A running toy figure's arms are driven at the hands. Each hand joins the forearm to a wire that comes up from below. Datum: the wrist pin's axis; forward and up positive.

- Forearm: 14.5 x 10 mm, its edges rounded by 1.6 mm, ending 6.5 mm below datum. It has a fork slot 4 mm wide, open to 8.5 mm above datum, with a 3.04 mm pin pressed in across it.
- Wire: 3 mm over its soft sleeve, crossing sideways at 6 behind and 11 below datum. It rocks to and fro in the hand 100 times a minute.
- The wrist must not bend back past straight, or the arm could lock. It may bend forward a little, and stays as set by friction.
- Worst load: 3.5 N from the wire, in any direction across it.
- The same part serves left and right. Indoors; two a year.

The wire's place lies behind the palm, so the hand carries an eyelet there on a web 3.3 mm thick. Its bore is 3.6 mm with 2 mm of wall, and both mouths are eased by 0.4 mm to spare the sleeve.

The same thickness runs on upward as the tongue in the 4 mm fork. Its hole is 3.4 mm. A 4.6 mm seat at one mouth holds a 3 x 1 mm O-ring, squeezed by 22 %, which keeps the wrist as set.

The palm starts 0.7 mm below the forearm's end, which leaves room to bend forward. A narrow heel at the rear fills that gap and stops the wrist at straight. The wire acts 12.5 mm from the pin and the heel about 3 mm, so it takes 3.5 x 12.5 / 3 = 15 N, or some 2 MPa.

I print it solid in PLA, on its front, with 0.1 mm layers for the rounds of tongue and eyelet. Tongue, ring seat and eyelet are then drilled.

The part in build123d (millimetres):

```python
"""Hand."""

from build123d import *

EYELET_BORE, EYELET_R, EYELET_LEAD_IN = 3.6, 3.8, 0.4
TONGUE_HOLE = 3.4
TONGUE_W = 3.3
RING_SEAT_D = 4.6
RING_SEAT_L = 1.4
LEAD_IN = 0.3
LIMB_W = 14.5
LIMB_R = 1.6
WRIST_END = 6.5
WRIST_TONGUE = 7.5
PALM_TOP, PALM_W, PALM_D, PALM_H = 7.2, 13.5, 7, 4
FINGERS = [(-5.6, 2.2, 2.5), (-3.1, 2, 1), (0, TONGUE_W, 5), (3.1, 2, 1), (5.6, 2.2, 2.5)]  # place, width before 0.1 comes off each side, length below the palm
HAND_EYELET = (-6, -11)
SIDES = (-1, 1)
UP = (Align.CENTER, Align.CENTER, Align.MIN)


def span(xs, ys, zs, mode=Mode.ADD):
    """A block between two values of x, y and z."""
    with Locations(tuple(sum(pair) / 2 for pair in (xs, ys, zs))):
        Box(*(abs(b - a) for a, b in (xs, ys, zs)), mode=mode)


def about(width):
    return -width / 2, width / 2


def cross_hole(y, z, d, xs, lead_in=LEAD_IN):
    """A hole along x from xs[0] to xs[1], with a lead-in at its first mouth."""
    with Locations(Plane((xs[0], y, z), z_dir=(xs[1] - xs[0], 0, 0))):
        Cylinder(d / 2, abs(xs[1] - xs[0]), align=UP, mode=Mode.SUBTRACT)
        if lead_in:
            Cone(d / 2 + lead_in, d / 2, lead_in, align=UP, mode=Mode.SUBTRACT)


def eyelet_hole(centre, width):
    """Eased at both mouths, to spare the wire's sleeve."""
    for side in SIDES:
        cross_hole(*centre, EYELET_BORE, (side * width / 2, 0), EYELET_LEAD_IN)


def friction_hole():
    """A tongue's hole, with the seat of the O-ring that grips the pin. The pin comes from +x, and pushes the ring home."""
    cross_hole(0, 0, TONGUE_HOLE, about(TONGUE_W), 0)
    cross_hole(0, 0, RING_SEAT_D, (TONGUE_W / 2, TONGUE_W / 2 - RING_SEAT_L), 0)


def tongue(half, top, root):
    """The side view of a hinge tongue: round above its pin, straight down into its link."""
    with BuildSketch(Plane.YZ) as side:
        with Locations((0, top - half)):
            Circle(half)
            Rectangle(2 * half, top - half + root, align=(Align.CENTER, Align.MAX))
    return side.sketch


with BuildPart() as hand:
    span(about(PALM_W), about(PALM_D), (-PALM_TOP, -PALM_TOP - PALM_H))
    chamfer(hand.edges().filter_by(Axis.Y), 0.4)
    with BuildSketch(Plane.YZ):  # the heel lies against the forearm, so that the wrist can't bend back
        Polygon((0, -PALM_TOP), (1 - PALM_D / 2, -WRIST_END), (-PALM_D / 2, -WRIST_END), (-PALM_D / 2, -PALM_TOP), align=None)
    extrude(amount=LIMB_W / 2 - LIMB_R, both=True)
    for x, width, length in FINGERS:
        with BuildSketch(Plane.YZ.offset(x)):
            with Locations((PALM_D / 2, -PALM_TOP - 1)):
                Rectangle(PALM_D - 2, PALM_H - 1 + length, align=(Align.MAX, Align.MAX))
        extrude(amount=width / 2 - 0.1, both=True)
    extrude(tongue(PALM_D / 2, WRIST_TONGUE, PALM_TOP + 1), TONGUE_W / 2, both=True)
    with BuildSketch(Plane.YZ):
        with Locations(HAND_EYELET):
            Circle(EYELET_R)
        Polygon((0, 1), (-PALM_D / 2, 1), (HAND_EYELET[0] - 2.4, HAND_EYELET[1] + 2.5), (HAND_EYELET[0], HAND_EYELET[1] - 3), (0, HAND_EYELET[1] - 1), align=None)
    extrude(amount=TONGUE_W / 2, both=True)
    eyelet_hole(HAND_EYELET, TONGUE_W)
    friction_hole()

result = hand.part
```
